At the output of a strain wave drive this hub carries 81 N m and 60 N m of tilting moment from a driven disc into a crossed roller bearing, whose inner ring (80 mm bore, 16 mm wide) has its front face at 0; outward is positive. The driven disc rests at +15 in an 80 mm recess 3 mm deep, with eight M6 screws and a 6 mm dowel on 56 mm, and a seal for a 90 mm shaft runs between +2.5 and +10.5; behind, a ring on twelve M3 on 74 mm clamps the bearing, and the gear's cup, 62.3 mm across, bolts on over a 0.15 mm diamond-coated friction shim, which lies on the hub at -1.55 and without which the joint would slip, with a 40 mm boss, a 20 mm centring bore and eight M4 on 30 mm. Grease fills the inside, coolant the outside, and the yearly need is 600.

One turned piece joins disc, seal, bearing and cup, so their fits refer to one axis. 42CrMo4 carries the threads, and its seal track can be induction hardened and ground; a lip with grit under it would groove soft steel.

The track is 90 mm wide and doubles as the shoulder for the bearing. The bearing seat behind it is drawn 15.94 mm long, 0.06 mm shorter than the ring. A ring may be narrower than 16 mm by more than that, so each hub's rear face is ground until its own bearing stands 0.06 mm proud; then the clamp ring nips the bearing and never just the hub.

A recess of 66 mm lets the cup reach inside the bearing, which keeps the drive short and leaves 1.8 mm round it. The wall is then 7 mm thick and takes the M3 threads.

No hole goes through. The M6 threads are 10.5 mm deep and leave 1.8 mm over the recess; the centre bore stops 8 mm under the front. The driven disc can come off without opening the grease space.

The model, in CadQuery:

```python
"""Output hub."""

import math
import cadquery as cq

FIT = 0.02
GAP = 0.5  # between the track's end and the driven disc, which rests on the front face alone
NIP = 0.06  # the bearing's inner ring stands this far proud of its seat, so that the clamp ring nips it; each hub is ground to suit its bearing
PITCH = {3: 0.5, 4: 0.7, 5: 0.8, 6: 1, 25: 1.5}
TAP_ROOM, CONE = 2.5, 0.18  # pitches drilled beyond a blind thread; a drill's point, as a share of its diameter
DOWEL_D, DOWEL_L = 6, 16
HUB_TAP = (6, 10.5)
CUP_TAP = (4, 9)
LOCK_TAP = (3, 8)
XR_D = 80
XR_B = 16
TRACK_D = 90
SPLINE_Z = -23.5
CUP_L = 21.8
BOSS_D = 40
BOSS_BORE = 20
BOSS_PCD = 30
CUP_Z = SPLINE_Z + CUP_L
HUB_FRONT, HUB_ROOM, HUB_PCD, HUB_BORE_Z, UNDERSIDE, SHIM_T = 15, 66, 56, 7, 12, 0.15  # no hole goes through the hub; the driven disc sits on its spigot
HUB_SEAT, HUB_REAR, TRACK_L = CUP_Z + SHIM_T, NIP - XR_B, UNDERSIDE - GAP
LOCK_PCD = 74
LOCK_SCREWS = 12
HUB_SCREWS = 8
HUB_START = 22.5
CUP_SCREWS = 8


def section(corners):
    """The half section of a turned piece, from corners (diameter, z) or (diameter, z, chamfer)."""
    plain, points = [(c[0] / 2, c[1]) for c in corners], []
    for k, (corner, p) in enumerate(zip(corners, plain)):
        if len(corner) == 2:
            points.append(p)
        else:
            for q in plain[k - 1], plain[(k + 1) % len(plain)]:
                points.append(tuple(a + (b - a) * corner[2] / math.dist(p, q) for a, b in zip(p, q)))
    return points


def turned(corners):
    return cq.Workplane("XZ").polyline(section(corners)).close().revolve(360, (0, 0, 0), (0, 1, 0))


def tapped(m, depth):
    """A blind thread going down from z = 0, in its deeper tap drill hole."""
    core, floor = m - PITCH[m], -depth - TAP_ROOM * PITCH[m]
    return turned([(0, 0), (m, 0), (m, -depth), (core, -depth), (core, floor), (0, floor - CONE * core)])


def reamed(d, depth):
    """A blind reamed hole going down from z = 0."""
    return turned([(0, 0), (d, 0), (d, -depth), (0, -depth - CONE * d)])


def bolt_circle(plane, z, pcd, count, tap, start=0):
    """Tapped holes, evenly spaced on a bolt circle, going into the face at height z."""
    hole = tapped(*tap).val()
    return (
        cq.Workplane(plane, origin=(0, 0, z))
        .polarArray(pcd / 2, start, 360, count)
        .eachpoint(lambda loc: hole.moved(loc), useLocalCoordinates=True)
    )


HUB = [(0, HUB_FRONT), (XR_D - FIT, HUB_FRONT, 0.5), (XR_D - FIT, TRACK_L), (TRACK_D, TRACK_L, 1), (TRACK_D, 0, 0.5), (XR_D - FIT, 0), (XR_D - FIT, HUB_REAR, 0.5),
       (HUB_ROOM, HUB_REAR, 0.5), (HUB_ROOM, CUP_Z + 1), (BOSS_D, CUP_Z + 1), (BOSS_D, HUB_SEAT), (BOSS_BORE, HUB_SEAT, 0.5), (BOSS_BORE, HUB_BORE_Z), (0, HUB_BORE_Z)]
DOWEL_HOLE = DOWEL_L / 2 + 2

hub = (
    turned(HUB)
    .cut(bolt_circle("XY", HUB_FRONT, HUB_PCD, HUB_SCREWS, HUB_TAP, HUB_START))
    .cut(reamed(DOWEL_D - FIT, DOWEL_HOLE).translate((HUB_PCD / 2, 0, HUB_FRONT)))
    .cut(bolt_circle("YX", HUB_SEAT, BOSS_PCD, CUP_SCREWS, CUP_TAP))
    .cut(bolt_circle("YX", HUB_REAR, LOCK_PCD, LOCK_SCREWS, LOCK_TAP))
)

result = hub
```
